- Purpose: earths a slide-out cooling tray to the power supply above it, at several points, whenever the tray is home.
- The tray's top is a flat zinc-plated steel flange, 33 mm deep and 118 mm wide. The supply's underside, also zinc plated, is 1.0 mm above it.
- The tray slides in backward under the supply and comes out forward, by hand. Nothing may catch either way.
- The contact must survive repeated swaps without going slack.
- Drag should be small beside a hand's pull.
- Indoors, 0 to 40 °C, with moving air.
- Quantity: 20,000 a year.

With only 1 mm between two flat plates, the contact has to be a thin leaf spring. The strip is 0.15 mm stainless 301, spring hard, with four fingers 8 mm wide along an 88 mm base. Conductive tape holds the base, since a screw head would not fit the gap.

Each finger rises over 10 mm. It gives 190,000 × 8 × 0.15³/(4 × 10³) = 1.3 N per mm of deflection, so drag stays low. Pressed down by 1 mm it sees about 430 MPa. Soft steel would take a set; spring-hard 301 does not.

The fingers point forward from the base. Going in, the supply's edge meets the fixed end first and rides up the slope. The tips turn down again, so they do not catch on the way out.

A progressive die stamps the strip and sets the fingers higher than they sit. The program draws them free, with the crests 2.0 mm above the base's underside; crests at 1.0 mm, the height of the gap, would barely touch the supply. Pressed down by 1 mm, each finger presses with 1.3 N and all four with 5.1 N, which at a friction of 0.3 is about 1.5 N of drag.

The tips lie 3 mm beyond the crests and sink further, by 1 + 1.5 × 3/10 = 1.45 mm. So the free tips turn down only slightly, which leaves them about 0.3 mm above the flange when the tray is home.

CAD program (FreeCAD, mm):

```python
"""Finger strip. Four spring fingers that earth the cooling module on the underside of the supply.
Drawn free; with the tray home, the supply presses their crests down 1 mm, to the gap"""

import math

import FreeCAD as App
import Part
from FreeCAD import Vector

CASE_Z = 39.3
TRAY_Z = 2.2
TRAY_H = 36.1
FINGER_T = 0.15
PRESS = 1                                       # how far the supply presses the crests down
FINGER_XS = (-36, -12, 12, 36)
BEND_R = 1                                      # inner bend radius


def left_of(run):
    """The direction to the left of a run in the YZ plane."""
    return Vector(0, -run.z, run.y)


def bent_line(points, r, offset):
    """The ends of the straight runs and the middles of the bends, offset to the left of a middle line bent at radius r."""
    corners = [Vector(-4, y, z) for y, z in points]
    runs = [(b - a).normalize() for a, b in zip(corners, corners[1:])]
    line = [corners[0] + left_of(runs[0]) * offset]
    for corner, a, b in zip(corners[1:], runs, runs[1:]):
        half = a.getAngle(b) / 2
        trim = r * math.tan(half)
        bend = corner + (b - a).normalize() * (r / math.cos(half) - r)
        line += [
            corner - a * trim + left_of(a) * offset,
            bend + left_of((a + b).normalize()) * offset,
            corner + b * trim + left_of(b) * offset,
        ]
    line.append(corners[-1] + left_of(runs[-1]) * offset)
    return line


def curves(p):
    """Three straight runs joined by two bends."""
    return [
        Part.LineSegment(p[0], p[1]),
        Part.Arc(p[1], p[2], p[3]),
        Part.LineSegment(p[3], p[4]),
        Part.Arc(p[4], p[5], p[6]),
        Part.LineSegment(p[6], p[7]),
    ]


m, free = FINGER_T / 2, CASE_Z - TRAY_Z - TRAY_H + PRESS       # free: height of the crests before they are pressed

# The tips sink 1.45 times as far as the crests, and must stay off the flange
middle = [(3, m), (0, m), (-10, free - m + 0.01), (-13, free - 0.2)]
left = bent_line(middle, BEND_R + m, m)
right = bent_line(middle, BEND_R + m, -m)

outline = (
    curves(left)
    + [Part.LineSegment(left[-1], right[-1])]
    + curves(right[::-1])
    + [Part.LineSegment(right[0], left[0])]
)
finger = Part.Face(Part.Wire([c.toShape() for c in outline])).extrude(Vector(8, 0, 0))

strip = Part.makeBox(88, 6, FINGER_T, Vector(-44, 2, 0))
strip = strip.multiFuse([finger.translated(Vector(x, 0, 0)) for x in FINGER_XS])

result = strip.removeSplitter()
Part.show(result)
```
